- Lifts one corner of a 35 g toy quadcopter. Turns clockwise seen from above.
- Datum: the top of the motor, on its axis.
- Shaft: 0.8 mm, plain steel, standing 5.0 mm up.
- Motor cap: top at 0.9 mm, with a 4.0 mm hole round the shaft.
- Cage: nearest post 18.0 mm from the axis; grille 12 mm above the datum.
- Duty: 8.8 g of lift at about 36,000 rpm, 12.8 g at 43,500; 55,000 rpm allowed.
- Two other motors take a propeller of the opposite hand. One raised dot on the frame marks this one's places.
- Must pull off and press on again as a spare.
- 400,000 a year.

At 55,000 rpm (5,760 rad/s) each 0.05 g blade, centred about 9 mm out, pulls with 0.00005 × 0.009 × 5,760² = 15 N on a root of about 2 mm², some 7 MPa. PA6 carries that easily, and bends in a crash.

The span is 31.8 mm, which leaves 2.1 mm to the post. The pitch is 21 mm: at 36,000 rpm that advances 12.6 m/s, against an ideal wash of 6.7 m/s, so the blades keep biting. They are up to 6.1 mm wide, arched by 6% and 0.65 mm thick, with bevelled edges, and thicken toward the hub.

The 3.3 mm hub has a bore of 0.86 mm with three flats 0.72 mm across. The flats crush on the shaft, so the grip depends less on the bore's exact size. The bore is 4.6 mm deep; the shaft bottoms in it and sets the hub 0.4 mm above the motor.

One dot under each blade matches the frame's mark. Injection moulding gives the twist and the arch in one shot.

The part in FreeCAD (millimetres):

```python
"""Propeller A. Its z = 0 is the underside of the hub, 0.4 mm above the top of the motor. HUB_Z and MOTOR_Z are heights above the ground on which the toy stands."""

import FreeCAD as App
import Part
from FreeCAD import Vector
import math

DOT_D, DOT_H = 0.8, 0.25  # one dot under a clockwise propeller and beside its arm, two for an anticlockwise one
MOTOR_L = 15.0
MOTOR_Z = 0.9
SHAFT_L = 5.0
HUB_D, HUB_Z, HUB_H, DIMPLE_D, DIMPLE_DEPTH, BLADE_UP, BLADE_PITCH = 3.3, 16.3, 6.0, 1.0, 0.1, 2.4, 21.0
BORE_D, BORE_FLATS_D = 0.86, 0.72  # three flats in the bore crush on the shaft
BLADE_CAMBER, BLADE_EDGE = 0.06, 0.22  # the arch of a blade's section as a share of its width, and its edges' thickness
BLADE_T = 0.65
BLADE_SECTION = [(0.7, 0.9), (0.2, 1), (-0.3, 1), (-0.7, 0.85)]  # between the bevelled edges: place across the blade, and share of the thickness
BLADE = [(1.0, 2.0, 1.0), (2.6, 2.9, 0.9), (4.4, 4.4, 0.8), *((radius, width, BLADE_T) for radius, width in [(6.4, 5.6), (8.6, 6.1), (10.8, 6.1), (12.8, 5.8), (14.1, 5.4), (15.0, 4.6), (15.6, 3.3), (15.9, 1.5)])]
MOTOR_TOP = MOTOR_Z + MOTOR_L
ORIGIN, X, Z = Vector(0, 0, 0), Vector(1, 0, 0), Vector(0, 0, 1)


def blade_slope(radius):
    return min(BLADE_PITCH / (math.tau * radius), 0.55)


def camber_point(hand, radius, width, share, up=0.0):
    """A point above the arched middle line of a blade's section; share runs from -1 at the trailing edge to 1 at the leading one."""
    y = hand * share * width / 2
    z = BLADE_UP + blade_slope(radius) * share * width / 2 + BLADE_CAMBER * width * (1 - share**2) + up
    return Vector(radius, y, z)


def spline(points):
    """An edge that runs smoothly through the points."""
    curve = Part.BSplineCurve()
    curve.interpolate(points)
    return curve.toShape()


hand = -1

sections = []
for radius, width, thickness in BLADE:
    shares = [(1, BLADE_EDGE), *((share, part * thickness) for share, part in BLADE_SECTION), (-1, BLADE_EDGE)]
    upper, lower = ([camber_point(hand, radius, width, share, way * t / 2) for share, t in shares] for way in (1, -1))
    sections.append(Part.Wire([
        spline(upper),
        Part.makeLine(upper[-1], lower[-1]),
        spline(lower[::-1]),
        Part.makeLine(lower[0], upper[0]),
    ]))
blade = Part.makeLoft(sections, True, False, False, 8)

# the hub's profile, with its top corner rounded
round_r = 1.0
lean = math.atan2(0.08, HUB_H - BLADE_UP)
middle = (math.pi / 2 + lean) / 2
centre = Vector(HUB_D / 2 - 0.08 - round_r / math.tan(middle), 0, HUB_H - round_r)
round_start, round_middle, round_end = (
    centre + Vector(round_r * math.cos(a), 0, round_r * math.sin(a)) for a in (lean, middle, math.pi / 2)
)
side = Part.makePolygon([
    round_end,
    Vector(0, 0, HUB_H),
    ORIGIN,
    Vector(HUB_D / 2 - 0.2, 0, 0),
    Vector(HUB_D / 2, 0, BLADE_UP),
    round_start,
])
corner = Part.Arc(round_start, round_middle, round_end).toShape()
hub = Part.Face(Part.Wire(side.Edges + [corner])).revolve(ORIGIN, Z, 360)

radius, width, thickness = BLADE[3]
dot = Part.makeCone(DOT_D / 2 - 0.15, DOT_D / 2, DOT_H + 0.2, Vector(0, 0, -DOT_H))
dot.rotate(ORIGIN, X, hand * math.degrees(math.atan2(blade_slope(radius), 1)))
dot.translate(camber_point(hand, radius, width, 0, -thickness / 2))

prop = hub.fuse([shape.rotated(ORIGIN, Z, angle) for angle in (0, 180) for shape in (blade, dot)]).removeSplitter()

dimple = Part.makeCone(DIMPLE_D / 2 - DIMPLE_DEPTH, DIMPLE_D / 2, DIMPLE_DEPTH, Vector(0, 0, HUB_H - DIMPLE_DEPTH))
prop = prop.cut(dimple)

# the shaft bottoms in the bore, which sets the hub's gap above the motor
bore_depth = MOTOR_TOP + SHAFT_L - HUB_Z
corner_r = BORE_FLATS_D / 2 / math.cos(math.pi / 3)
corners = [Vector(corner_r * math.cos(i * math.tau / 3), corner_r * math.sin(i * math.tau / 3), 0) for i in range(3)]
flats = Part.Face(Part.makePolygon(corners + corners[:1])).extrude(Vector(0, 0, bore_depth))
prop = prop.cut(Part.makeCylinder(BORE_D / 2, bore_depth).common(flats))
prop = prop.cut(Part.makeCone(BORE_D / 2 + 0.15, BORE_FLATS_D / 2 - 0.05, 0.4))

result = prop
Part.show(result)
```
